At the lower edge of a robot's steel side panels, M6 screws pull the panel toward the chassis frame, and this part keeps the two 7.5 mm apart at each screw. It is fixed to the back of the 2 mm panel, centred on a 6.6 mm hole, and its other end bears on a frame tab 22 mm wide with an M6 thread. A tightened screw clamps with about 6 kN. Panels come off for service, and the place is splashed with floor water. That makes 800 a year.

Without a solid spacer, the 6 kN clamp would dish the 2 mm panel. A plain ring is enough: 16 mm outside, 6.6 inside and 7.5 long, drilled and parted off mild steel bar.

Mild steel welds to the panel, so the ring can't drop out when the panel is taken off, and it is powder coated along with it. The bore matches the panel's hole, so the screw passes freely.

The end face has 167 mm², which makes 36 MPa under the clamp, far below yield. The 16 mm outside also leaves 3 mm of the frame's tab on each side, so the ring still bears fully if the panel sits a little off.

The model, in build123d:

```python
"""Screw boss."""

from build123d import *

CLEAR = {3: 3.4, 4: 4.5, 5: 5.5, 6: 6.6, 8: 9, 10: 11}  # clearance holes, ISO 273 medium
CUP_H = 7.5


def outline(*corners):
    """A face through corners (x, y) or (x, y, radius)."""
    with BuildSketch(mode=Mode.PRIVATE) as shape:
        Polygon(*[c[:2] for c in corners], align=None)
        for x, y, *radius in corners:
            if radius and radius[0]:
                fillet(shape.vertices().sort_by_distance((x, y, 0))[0], radius[0])
    face = shape.sketch.face()
    return face if face.normal_at().Z > 0 else -face


def turned(*profile):
    """A solid of revolution about z through the corners (r, z) or (r, z, radius)."""
    with BuildPart(mode=Mode.PRIVATE) as part:
        with BuildSketch(Plane.XZ):
            add(outline(*profile))
        revolve(axis=Axis.Z)
    return part.part


outer = 16
inner = CLEAR[6]
length = CUP_H
start = 0

result = turned((inner / 2, start), (outer / 2, start), (outer / 2, start + length), (inner / 2, start + length))
```
